A capillary has to join the side of a valve's stem, and come off again when the valve is changed. Positions are taken from the point where the stem's axis crosses that of its side hole.

- Stem: described as upright, 9 mm round, with a 5 mm hole straight through.
- Gold washer: inside the stem, 4.9 mm wide with a 1.2 mm bore, top face 2 mm below the crossing. Liquid passes through it.
- Screw: M6, coming down the stem, its tip 2.4 mm above the crossing.
- Capillary: steel, 1.59 mm outside, running out along the side hole; its end lies 2 mm from the crossing. This joint is permanent.
- Below, the valve's nut reaches to 5 mm under the crossing.
- Pressure: 1,200 bar, an estimated 2,150 in a stall.
- Liquids: water, methanol, ethanol, acetonitrile.
- Two per pump, 4,000 a year.

The joint that opens is the one on the gold washer, so I give the connector a flat there and braze the capillary in for good. 316 suits both the brazing and the solvents.

The shank is 4.8 mm round and slides through the stem's 5 mm hole. A 6 mm shoulder stops against the stem's side and sets the outlet over the washer's bore. The flat lies 2 mm below the axis. It is 2.65 mm wide on the shank, which leaves about 0.7 mm of sealing face on either side of the bore. The screw presses on the round top directly above. Even in a stall, the liquid in the bore lifts with only 1.13 × 215 = 243 N.

The capillary's socket is 1.65 mm wide and 7 mm deep, with a gap of 0.03 mm all round for the braze. From its end a 1 mm hole runs to the middle and another leads down to the flat.

The part is turned, then the flat is milled.

The part in CadQuery (millimetres):

```python
"""Connector. The origin is the crossing; z runs out along the side hole toward the capillary, and y up the stem."""

import cadquery as cq

STEM_D = 9

CONNECTOR = [(4.2, -5), (4.8, -4.7), (4.8, STEM_D / 2), (6, STEM_D / 2), (6, 8.7), (5.4, 9)]  # its shoulder sets its flat on a gold washer in the valve's stem

# The turned body, (diameter, z) about z
connector = (
    cq.Workplane("XZ")
    .polyline([(0, -5), *[(d / 2, z) for d, z in CONNECTOR], (0, 9)])
    .close()
    .revolve(360, (0, 0), (0, 1))
)

# The flat along its side
flat = cq.Workplane("XY").box(6, 2, 14, centered=(True, False, False)).translate((0, -4, -5))
connector = connector.cut(flat)

# The stepped bore from the capillary's end, and the cross hole from the flat that meets it
connector = connector.faces(">Z").workplane(origin=(0, 0, 9)).cboreHole(1, 1.65, 7, 9.8)
cross_hole = cq.Workplane("XZ", origin=(0, -2, 0)).circle(1 / 2).extrude(-2)
connector = connector.cut(cross_hole)

result = connector
```
